A robot's steel nose has a slit so that the 2.4 GHz receiver inside can hear its handset. I need the piece that closes this slit against splashes and dust without blocking the radio.

The nose wall is 1.5 mm thick. Its flat front is 160 mm wide outside, and each side then turns back by 34.5 degrees. The slit is 14 mm high. It crosses the front and runs 110 mm along each side, with one 8 mm web across its height in the middle. The piece sits on the inside.

Measured from the slit's centre line and the wall's inner face, the receiver's case begins 22 mm up, and its aerial hangs 5.5 mm behind the wall. Temperatures may swing by 40 K from the day of assembly. 300 a year.

Acrylic lets radio through and keeps its looks outdoors, so one 2 mm strip covers the whole slit. It is cut flat and bent hot over a form at the two corners, with an inside radius of 4 mm. Three flat pieces would leave joints at the corners.

It laps the slit by 8 mm all round, which makes it 30 mm high. Its top edge is then 15 mm above the centre line, 7 mm below the receiver.

The strip is about 390 mm long and grows more than steel: 390 x 58e-6 x 40 = 0.9 mm. A rigid glue could crack it, so it is held by 1 mm foam tape in the lap, which gives by the 0.45 mm needed at each end. With tape and strip together 3 mm thick, the aerial still has 2.5 mm.

The part in CadQuery (millimetres):

```python
"""Window. The nose points to -x, and z = 0 is the slit's centre line. The wall's inner face lies at x = -361.5; the strip is drawn against it, without the tape."""

import math
import cadquery as cq

LENGTH = 726
SHEET = 1.5
SIDE_Y = 208
END_X, CORNER_X = LENGTH / 2, 275
NOSE_Y = 80
WINDOW_H = 14
WINDOW_RUN = 110
WINDOW_T = 2
WINDOW_LAP = 8


def nose_line(inset, run, radius):
    """The nose in plan, inset from its outer face, to run along each corner facet: its ends and the ends of its bends."""
    way = cq.Vector(END_X - CORNER_X, SIDE_Y - NOSE_Y, 0).normalized()
    half_turn = math.tan(math.asin(way.x) / 2)
    knee = cq.Vector(inset - END_X, NOSE_Y - inset * half_turn, 0)
    tip = cq.Vector(-END_X, NOSE_Y, 0) + way * run + cq.Vector(way.y, -way.x, 0) * inset
    low = knee - cq.Vector(0, radius * half_turn, 0)
    high = knee + way * (radius * half_turn)
    return [(p.x, -p.y) for p in (tip, high, low)] + [(p.x, p.y) for p in (low, high, tip)]


inner = nose_line(SHEET + WINDOW_T, WINDOW_RUN + WINDOW_LAP, 2 * WINDOW_T)
outer = nose_line(SHEET, WINDOW_RUN + WINDOW_LAP, 3 * WINDOW_T)

window = (
    cq.Workplane("XY")
    .workplane(offset=-(WINDOW_H / 2 + WINDOW_LAP))
    .moveTo(*inner[0])
    .lineTo(*inner[1])
    .tangentArcPoint(inner[2], relative=False)
    .lineTo(*inner[3])
    .tangentArcPoint(inner[4], relative=False)
    .lineTo(*inner[5])
    .lineTo(*outer[5])
    .lineTo(*outer[4])
    .tangentArcPoint(outer[3], relative=False)
    .lineTo(*outer[2])
    .tangentArcPoint(outer[1], relative=False)
    .lineTo(*outer[0])
    .close()
    .extrude(WINDOW_H + 2 * WINDOW_LAP)
)

result = window
```
